Two doors of a robot's cabinet slide up and down past each other, and one upright guide on each side must lead both. The guide stands between a floor and a roof plate 661 mm apart, each of which holds it by two M5 screws 14 mm before and behind its axis, and the doors' rollers, 16 mm in diameter and 8 mm wide, run on both sides of it, on steel carriers whose faces lie 12 mm left and right of the axis, with the roller's free end 10.6 mm from the carrier. If a hand blocks a door at its far edge, a roller can press with 94 N along its own axis; in running it sees about 10 N. The guide shows in a dark slot beside the door, works dry indoors, and is needed 4,000 times a year.

A constant section 661 mm long, used 4,000 times, makes 2.6 km of profile a year, which pays for an extrusion die. In 6063 the section brings both tracks and the screw ports at once.

The two tracks lie back to back on a shared 2 mm web. Each is 16.4 mm wide, 0.4 more than the roller, and 9 mm deep, so the 8 mm rim runs wholly inside. The rail is 20 mm thick and leaves 2 mm to the carrier on each side.

A blocked door pushes a roller's end against the web. With 94 N in the middle of 16.4 mm, the moment is 385 N mm. A strip 16 mm long has 10.7 mm³, so the stress is about 36 MPa.

Beyond the tracks stand two ports with 4.2 mm bores, tapped M5 for 15 mm at both ends. The rail is anodised black, for wear and to disappear in its slot.

The model, in build123d:

```python
"""Door rail."""

from build123d import *

SILL_Z = 285
END_THREAD = 15
ROOF_Z = 946
FRAME_H = ROOF_Z - SILL_Z
RAIL_W = 20
RAIL_WALL = 2
RAIL_PORT = 14
TRACK_W = 16.4


def pair(x, y):
    return [(x, y), (-x, y)]


CUT = Mode.SUBTRACT


def rod(d, z0, z1, at=((0, 0),), mode=Mode.ADD):
    with Locations(*[(x, y, (z0 + z1) / 2) for x, y in at]):
        Cylinder(d / 2, abs(z1 - z0), mode=mode)


def prism(outline, z0, z1, mode=Mode.ADD, on=Location()):
    extrude(on * Pos(0, 0, z0) * outline, z1 - z0, dir=Plane(on).z_dir, mode=mode)


def holes(d, at):
    with Locations(*at):
        Circle(d / 2, mode=CUT)


def windows(width, length, radius, at):
    with Locations(*at):
        RectangleRounded(width, length, radius, mode=CUT)


RAIL_PORTS = [(0, RAIL_PORT), (0, -RAIL_PORT)]


def rail_section():
    """Two roller tracks back to back, between two screw ports."""
    with BuildSketch() as section:
        RectangleRounded(RAIL_W, TRACK_W + 2 * RAIL_WALL, 0.6)
        SlotCenterToCenter(2 * RAIL_PORT, 9, rotation=90)
        windows(RAIL_W - RAIL_WALL, TRACK_W, 0.4, pair(RAIL_W / 2, 0))
        holes(4.2, RAIL_PORTS)
    return section.sketch


section = rail_section()
ports = RAIL_PORTS

with BuildPart() as bar:
    prism(section, -FRAME_H / 2, FRAME_H / 2)
    for s in (1, -1):
        rod(5, s * FRAME_H / 2, s * (FRAME_H / 2 - END_THREAD), ports, CUT)

result = bar.part
```
